- Keeps the sea away from a cell pack at 300 m, which is 30 bar from outside.
- Pack: 66.6 mm across and 288 mm long, pushed in from one end.
- Datum: either end face. The tube is 330 mm long between the flanges of two caps.
- Each cap enters 20 mm. It fits a 67 mm bore and has two O-rings, between 10 and 18 mm from the datum; they stand up to 67.9 mm across before they are squeezed. Nearer the mouth the cap is 68.3 mm across, to 7.2 mm deep.
- Each cap has three M3 threads in its side, 4.5 mm from the datum, 120° apart.
- One cap carries a zinc anode, which must protect the tube too. Only the stainless cap screws can lead its current to the tube; the caps' threads are bare for that.
- Outside, the tube slides by hand in a guide of 75.2 mm bore, so nothing may stand out.
- Salt water and grit; 60 a year.

Outside pressure asks for a round, stiff wall, and the O-rings ask for a true bore. I turn the tube from 6061-T6 and hard anodise it against salt and wear in the guide. The six countersinks are masked and stay bare, so that the screws join the tube to the anode.

It is 74 mm outside, 0.6 mm clear of the guide all round. At the seals the bore is 67 mm and the wall 3.5. Between them I open it to 69 mm, which saves weight and lets the pack slide freely. The 2.5 mm wall there carries 3 × 37 / 2.5 = 44 MPa. Even an endless tube of that wall would buckle only at 2 × 69,000 / 0.89 × (2.5 / 71.5)³ = 6.6 MPa, more than twice the load.

The screw holes could cut the O-rings on their way in. So the mouth is relieved to 68.4 mm for 7.5 mm, past the holes, and a 20° cone then squeezes the rings gently into the bore. The M3 screws are countersunk, so their heads stay out of the guide's way.

CAD program (CadQuery, mm):

```python
"""Battery tube."""

import math
import cadquery as cq

BATTERY_X = (-78, 262)
BATTERY_D = 74
BATTERY_BORE = 67
BATTERY_RELIEF, BATTERY_WAIST = (68.4, 7.5), 69
PLUG_FLANGE = 5
PLUG_SPIGOT = 20
PLUG_SCREW_IN = 4.5
CLEAR = {3: 3.4, 4: 4.5, 5: 5.5, 6: 6.6}


def on(at, way):
    """A place on a face: z is its outward normal."""
    return cq.Plane(origin=at, xDir=(0, 0, 1), normal=way).location


def polar(r, angle, z=0):
    return cq.Vector(r * math.cos(math.radians(angle)), r * math.sin(math.radians(angle)), z)


def round_about(r, angles, z):
    """Places on a circle; they look outward."""
    return [on(polar(r, a, z), polar(1, a)) for a in angles]


def countersunk(body, places, d, depth):
    """Holes for ISO 10642 screws."""
    r, head = CLEAR[d] / 2, 1.12 * d
    tool = turned([(0, 0.5), (0, -depth), (r, -depth), (r, r - head), (head + 0.5, 0.5)]).val()
    for place in places:
        body = body.cut(cq.Workplane(obj=tool.moved(place)))
    return body


def turned(profile):
    """Revolves an outline (r, z) about z."""
    return cq.Workplane("XZ").polyline(profile).close().revolve(360, (0, 0), (0, 1))


def tube_end(inside, outside, relief, spigot, waist):
    """One end of a tube, from its outside to its waist. The O-rings pass the screw holes free in the relief, and a 20 degree cone leads them into the bore."""
    a, b, (wide, deep) = inside / 2, outside / 2, relief
    cone = lambda d: round((d / 2 - a) / math.tan(math.radians(20)), 1)
    return [(b, 0.4), (b - 0.4, 0), (wide / 2 + 0.5, 0), (wide / 2, 0.5), (wide / 2, deep), (a, deep + cone(wide)), (a, spigot + 2), (waist / 2, spigot + 2 + cone(waist))]


def tube_profile(end, long):
    return end + [(r, long - z) for r, z in end[::-1]]


BATTERY_LONG = BATTERY_X[1] - BATTERY_X[0]
BATTERY_TUBE_LONG, PLUG_ANGLES = BATTERY_LONG - 2 * PLUG_FLANGE, (60, 180, 300)
BATTERY_END = tube_end(BATTERY_BORE, BATTERY_D, BATTERY_RELIEF, PLUG_SPIGOT, BATTERY_WAIST)
BATTERY_SCREWS = [place for z in (PLUG_SCREW_IN, BATTERY_TUBE_LONG - PLUG_SCREW_IN) for place in round_about(BATTERY_D / 2 - 0.2, PLUG_ANGLES, z)]

tube = turned(tube_profile(BATTERY_END, BATTERY_TUBE_LONG))
tube = countersunk(tube, BATTERY_SCREWS, 3, 4)

result = tube
```
